- Middle section of a servo motor's casing. It holds the stator, leads its heat out and joins two end shields 158 mm apart.
- Datum: rear end face, on the shaft's axis.
- Stator: steel ring 120.2 ±0.055 mm across, from 33 to 123 mm, put in from the rear. Its key is 6 mm wide, reaches radius 61 mm and points down.
- Shields, both ends: spigot 123.96 mm across and 8 mm long with a 2 mm O-ring; a 3 mm dowel 66.5 mm above the axis stands out 4 mm.
- Four M6 bolts run the full length at ±61.5 mm sideways, ±35.5 mm up. They clamp with 5 kN each.
- M10 screws with 16 mm heads enter along the corners, on a 165 mm circle at 45°.
- Stay within 150 mm square.
- Peak torque 33 Nm; stator up to 140 °C; still air.
- 6,000 a year.

Everything that passes along this part is parallel to the shaft, so a 6063-T6 extrusion gives the bolt ways, corner recesses and keyway in one section.

The profile is 140 mm square. Recesses of 24 mm leave 4.3 mm beside the screw heads. The bolts run in hollows that start at radius 64.5 mm, which leaves a 4.5 mm wall round the stator.

The bore is extruded at 118 mm and opened to 120 H7 from the rear. The 118 mm left in front is the stator's stop, at 123 mm. The nominal 0.2 mm interference loses 0.17 mm between 20 and 140 °C, so it still grips. At the loosest limits it does not, and the 6.3 mm keyway then takes 33/0.06 = 550 N.

Both ends are bored to 124 mm, 9 mm deep, with 20° ramps that let the O-rings in uncut. Three grooves, 3 mm wide and 2 mm deep, run along each panel edge.

CAD program (CadQuery, mm):

```python
"""Housing."""

import math
import cadquery as cq

FRAME = 140
PANEL, VALLEY_R, EDGE_R = 92, 10, 1
GROOVE_W, GROOVE_DEPTH, GROOVES_AT = 3, 2, (30, 36, 42)
HOUSING_L = 158
CHAMBER_FROM, CHAMBER_TO, CHAMBER_TOP, CHAMBER_INNER_R, CHAMBER_R = 20, 43.5, 65.7, 64.5, 1.5  # 1.2 clear of the tie bolts' threads
PROFILE_BORE = 118
KEY_ANGLE, KEY_W, KEY_TOP, KEY_PLAY, KEY_R = 270, 6, 61, (0.15, 0.4), 0.4  # the yoke's key in an extruded keyway; play a side and on top
REGISTER_D = 124
REGISTER_L = 8
REGISTER_BORE_L = REGISTER_L + 1
DOWEL_IN = 6
DOWEL_Y = 66.5
DOWEL_HOLE = 3.3
CASE_RAMP = (0.7, 2)
STATOR_RAMP = (1.5, 4)  # leads the stack from the register into its seat
FRONT_T = 17
REAR_X = -FRONT_T - HOUSING_L
DRILL_POINT = 140
STACK_FRONT = -52
STATOR_D = 120


def lean(height, degrees):
    return height * math.tan(math.radians(degrees))


def revolved(points):
    """A solid through (radius, z), revolved about z."""
    return cq.Workplane("XZ").polyline(points).close().revolve(360, (0, 0, 0), (0, 1, 0))


def drill_tip(d):
    return lean(d / 2, 90 - DRILL_POINT / 2)


def bored(d, depth):
    """A blind hole down from z = 0 that ends in the drill's point."""
    return revolved([(0, 0), (d / 2, 0), (d / 2, -depth), (0, -depth - drill_tip(d))])


def recessed_square():
    """The casing's section: four panels, with the corners recessed for the mounting screws."""
    inner = PANEL / 2 + 1
    return (
        cq.Workplane("XY")
        .rect(FRAME, PANEL)
        .extrude(HOUSING_L)
        .union(cq.Workplane("XY").rect(PANEL, FRAME).extrude(HOUSING_L))
        .edges("|Z and (>X or <X or >Y or <Y)")
        .fillet(EDGE_R)
        .edges("|Z")
        .edges(cq.selectors.BoxSelector((-inner, -inner, 0), (inner, inner, HOUSING_L)))
        .fillet(VALLEY_R)
    )


def panel_grooves():
    """The grooves in the panel on +x."""
    return (
        cq.Workplane("XY")
        .pushPoints([(FRAME / 2, side * at) for at in GROOVES_AT for side in (1, -1)])
        .rect(2 * GROOVE_DEPTH, GROOVE_W)
        .extrude(HOUSING_L)
        .edges("|Z")
        .fillet(EDGE_R)
    )


def chambers():
    """The hollows on both sides of the panel on +y."""
    middle, height = (CHAMBER_FROM + CHAMBER_TO) / 2, CHAMBER_TOP / 2
    return (
        cq.Workplane("XY")
        .pushPoints([(side * middle, CHAMBER_TOP - height / 2) for side in (1, -1)])
        .rect(CHAMBER_TO - CHAMBER_FROM, height)
        .extrude(HOUSING_L)
        .cut(cq.Workplane("XY").circle(CHAMBER_INNER_R).extrude(HOUSING_L))
        .edges("|Z")
        .fillet(CHAMBER_R)
    )


def seat_cut(d, mouth, floor, ramp):
    """A bored seat from z = mouth to z = floor, with its lead-in."""
    way, (out, along) = 1 if mouth > floor else -1, ramp
    return revolved([(0, floor), (d / 2, floor), (d / 2, mouth - way * along), (d / 2 + out + out / along, mouth + way), (0, mouth + way)])


def keyed_bore(d, play):
    """A round bore with the keyway on its rim."""
    keyway = (
        cq.Workplane("XY")
        .box(KEY_TOP + play[1], KEY_W + 2 * play[0], HOUSING_L, centered=(False, True, False))
        .edges("|Z")
        .fillet(KEY_R)
        .rotate((0, 0, 0), (0, 0, 1), KEY_ANGLE)
    )
    return (
        cq.Workplane("XY")
        .circle(d / 2)
        .extrude(HOUSING_L)
        .union(keyway)
        .edges("|Z")
        .filter(lambda e: abs(math.hypot(e.Center().x, e.Center().y) - d / 2) < 1e-4 and e.Center().y < -KEY_W)
        .fillet(KEY_R)
    )


STATOR_SEAT = STACK_FRONT - REAR_X  # the stator's shoulder, from the housing's rear end

housing = recessed_square().cut(keyed_bore(PROFILE_BORE, KEY_PLAY))
for turn in (0, 90, 180, 270):
    housing = housing.cut(panel_grooves().rotate((0, 0, 0), (0, 0, 1), turn))
    housing = housing.cut(chambers().rotate((0, 0, 0), (0, 0, 1), turn))

dowel_hole = bored(DOWEL_HOLE, DOWEL_IN)
result = (
    housing
    .cut(seat_cut(STATOR_D, REGISTER_BORE_L, STATOR_SEAT, STATOR_RAMP))
    .cut(seat_cut(REGISTER_D, 0, REGISTER_BORE_L, CASE_RAMP))
    .cut(seat_cut(REGISTER_D, HOUSING_L, HOUSING_L - REGISTER_BORE_L, CASE_RAMP))
    .cut(dowel_hole.translate((0, DOWEL_Y, HOUSING_L)))
    .cut(dowel_hole.rotate((0, 0, 0), (1, 0, 0), 180).translate((0, DOWEL_Y, 0)))
)
```
